Air for an oil-mist lubricator, 50 to 1,200 Nl/min at 6.3 bar, passes through this fixed throat, whose outlet is covered at rest by a rubber tongue 7 mm across with a 5 mm wide root; together they must make the 1,140 Pa that lifts the oil. Measured from the flat end of the inlet nipple, which has a 7.5 mm bore and holds the piece in, its 14.2 mm pocket ends in a shoulder at 5.4 mm, where the tongue's rim, 14 mm outside, 11.5 mm inside and 2.5 mm thick, has to be squeezed to 2 mm. An 18 mm ring channel surrounds the first 1.5 mm and feeds the oil bowl, so it needs the upstream pressure at whatever angle the piece is turned; expect mineral oil, 0 to 45 °C and 50,000 pieces a year.

The throat is 7.2 mm, which leaves 0.1 mm round the tongue except at its root, or 1.7 mm². Air at 16 m/s there gives 0.5 × 8.8 × 16² = 1,130 Pa, and that takes only 1.7 mm² × 16 m/s × 7.3 = 12 Nl/min. At high flow the tongue bends away and opens the 41 mm² throat.

Acetal suits the close gap because it hardly swells in oil or damp, and injection moulding repeats the throat cheaply. The piece is 3.4 mm long, so the rim behind it is squeezed to 2 mm. An 11 mm mouth narrows to the throat over 2.75 mm with a rounded transition, followed by 0.65 mm of straight bore.

Four notches in the front face, 2.5 mm wide and 1.2 mm deep, lead upstream pressure out to the ring channel. The channel runs all the way round, so no angle has to be set. The gate sits on a flat 0.6 mm clear of the pocket, where its vestige can't jam.

The part in build123d (millimetres):

```python
"""Venturi."""

from math import radians, tan
from build123d import *

DRAFT = 0.6
VENTURI_D = 14
VENTURI_L = 3.4
VENTURI_THROAT = 7.2
VENTURI_MOUTH, VENTURI_GATE_X = 11, 6.5
CUT = Mode.SUBTRACT


def lean(height, angle=DRAFT):
    """What the draft takes off a wall of this height."""
    return abs(height) * tan(radians(angle))


def revolved(profile, plane=Plane.XY, mode=Mode.ADD):
    """Revolves (radius, height) points about the plane's normal; a third number rounds that corner."""
    with BuildSketch(Plane(plane.origin, plane.x_dir, -plane.y_dir)) as section:
        Polygon(*[point[:2] for point in profile], align=None)
        for r, z, radius in (point for point in profile if len(point) == 3):
            fillet(section.vertices().sort_by_distance((r, z))[0], radius)
    revolve(section.sketch, Axis(plane.origin, plane.z_dir), mode=mode)


def gate_flat(x):
    split(bisect_by=Plane.YZ.offset(x), keep=Keep.BOTTOM)  # keeps the gate's vestige clear of the bore round the piece


with BuildPart() as venturi:
    r, throat = VENTURI_D / 2, VENTURI_THROAT / 2
    revolved([(VENTURI_MOUTH / 2, 0), (r, 0), (r - lean(VENTURI_L), VENTURI_L), (throat, VENTURI_L), (throat, VENTURI_L - 1, 1)])
    with BuildSketch(), PolarLocations(r, 4):  # notches pass the upstream pressure to the bowl
        Rectangle(r, 2.5)
    extrude(amount=1.2, mode=CUT)
    gate_flat(VENTURI_GATE_X)

result = venturi.part
```
